The belts that drive a robot's wrist run on the flank of its forearm. This cover closes them in, and comes off when a belt is changed. Origin: wrist axis, on the joint face; x runs back along the forearm, z up.

- Joint outline: tangents and arcs round circles (x, z, radius) (0, 0, 58), (459, −8, 28), (433, 50, 54), (315, −396, 500), and a hollow arc (330, −130, 140) between the first two.
- The forearm's rim is 8 mm wide, with a boss of 14 mm round each thread. On it lies a rubber gasket of 1.5 mm, squeezed to 1.25 mm.
- M4 threads, 11 mm deep, at (215.3, −5.3), (370.5, 10.8), (335, 97.1), (480.5, 25), (451, −28), (80.4, −35), (−36.9, −35.9), (−36.9, 35.9), (95.2, 67.9), (209.9, 86.8).
- Pulleys turn up to 25.8 mm out from the joint face; keep 3 mm clear.
- Grinding dust, hot spatter, knocks.
- 200 a year.

Spatter and knocks speak for metal, and a deep shell with a curved outline is awkward to bend from sheet. At 200 a year a die isn't paid back, so the cover is sand cast in A356, then faced and drilled.

It is 33 mm deep with a 4 mm wall. That leaves 29 mm inside, 3.2 more than the pulleys need. The sides have 2° of draft to leave the sand, and the outer edge is rounded by 16 mm.

Ten bosses of 13 mm, thicker toward the outer wall, carry the screws down to the joint face, so tightening squeezes the gasket and doesn't bend the shell. Their 4.5 mm holes are counterbored to 10 mm above the joint, and one short screw length, M4 × 20, serves all ten.

CAD program (CadQuery, mm):

```python
"""Right cover. The origin here lies 795 behind the wrist axis: x is the brief's x less 795, y is the brief's z, and z runs out from the joint face."""

import math
import cadquery as cq

FOREARM = 795
CLEAR = {3: 3.4, 4: 4.5, 5: 5.5, 6: 6.6, 8: 9, 10: 11, 12: 13.5, 16: 18}
FORE_OUTLINE = [(-336, -8, 28), (-362, 50, 54), (-480, -396, 500), (-FOREARM, 0, 58), (-465, -130, -140)]
COVER_WALL = 4
FORE_COVER_DEPTH = 33
RIM_SCREWS = [(-316, 25), (-344, -28), (-715, -33), (-832, -36), (-832, 36), (-700, 69), (-585, 86)]
FORE_COVER_SCREWS, RIM_INSET, COVER_LAND = [(-580, -4), (-425, 9), (-460, 97), *RIM_SCREWS], 6.5, 10


def wrap(circles, grow=0):
    """A closed wire round a band that runs anticlockwise round the circles (u, v, radius), and inside those of a negative radius."""
    discs, normals, arcs = [(cq.Vector(u, v), r + grow) for u, v, r in circles], [], []
    for (a, ra), (b, rb) in zip(discs, discs[1:] + discs[:1]):
        normals.append(math.atan2((b - a).y, (b - a).x) - math.acos((ra - rb) / (b - a).Length))
    for k, (centre, r) in enumerate(discs):
        sweep = (normals[k] - normals[k - 1]) % math.tau - math.tau * (r < 0)
        angles = [normals[k - 1] + sweep * f for f in (0, 0.5, 1)]
        arcs.append([(centre.x + r * math.cos(t), centre.y + r * math.sin(t)) for t in angles])

    start, middle, end = arcs[0]
    band = cq.Workplane("XY").moveTo(*start).threePointArc(middle, end)
    for start, middle, end in arcs[1:]:
        band = band.lineTo(*start).threePointArc(middle, end)
    return band.close()


def nearest(wire, at):
    """The point of a smooth closed wire of lines and arcs that is nearest to a place."""
    place, spots = cq.Vector(*at), []
    for edge in wire.Edges():
        if edge.geomType() == "LINE":
            start, along = edge.startPoint(), edge.tangentAt(0)
            spot = start + along * (place - start).dot(along)
        else:
            centre = edge.arcCenter()
            spot = centre + (place - centre).normalized() * edge.radius()
        if edge.distance(cq.Vertex.makeVertex(*spot.toTuple())) < 1e-5:
            spots.append(spot)
    return min(spots, key=lambda spot: (spot - place).Length)


def rim_screws():
    """The places of a forearm cover's screws, on a line inside the outline."""
    line = wrap(FORE_OUTLINE, -RIM_INSET).val()
    spots = [nearest(line, at) for at in FORE_COVER_SCREWS]
    return [(round(p.x, 1), round(p.y, 1)) for p in spots]


def cover_skin(band, depth, edge):
    """A cast cover lies with its joint face on z = 0."""
    return (
        band.extrude(depth + 2, taper=2)
        .faces(">Z")
        .edges()
        .fillet(edge)
        .translate((0, 0, -2))
    )


def cover_room(band, depth, edge, screws, boss):
    cone = cq.Solid.makeCone(boss / 2, boss / 2 + 1.2, depth)
    bosses = (
        cq.Workplane("XY", origin=(0, 0, -2))
        .pushPoints(screws)
        .eachpoint(lambda loc: cone.moved(loc), True)
    )
    return cover_skin(band, depth - COVER_WALL, edge - COVER_WALL).cut(bosses)


depth, edge, m, boss = FORE_COVER_DEPTH, 16, 4, 13
screws = rim_screws()

skin = cover_skin(wrap(FORE_OUTLINE), depth, edge)
room = cover_room(wrap(FORE_OUTLINE, -COVER_WALL), depth, edge, screws, boss)
below = cq.Workplane("XY").box(1800, 800, 5).translate((0, 0, -2.5))
holes = cq.Workplane("XY").pushPoints(screws).circle(CLEAR[m] / 2).extrude(60)
lands = (
    cq.Workplane("XY", origin=(0, 0, COVER_LAND))
    .pushPoints(screws)
    .circle((2 * m - 0.5) / 2)
    .extrude(60 - COVER_LAND)
)

result = skin.cut(room).cut(below).cut(holes).cut(lands)
```
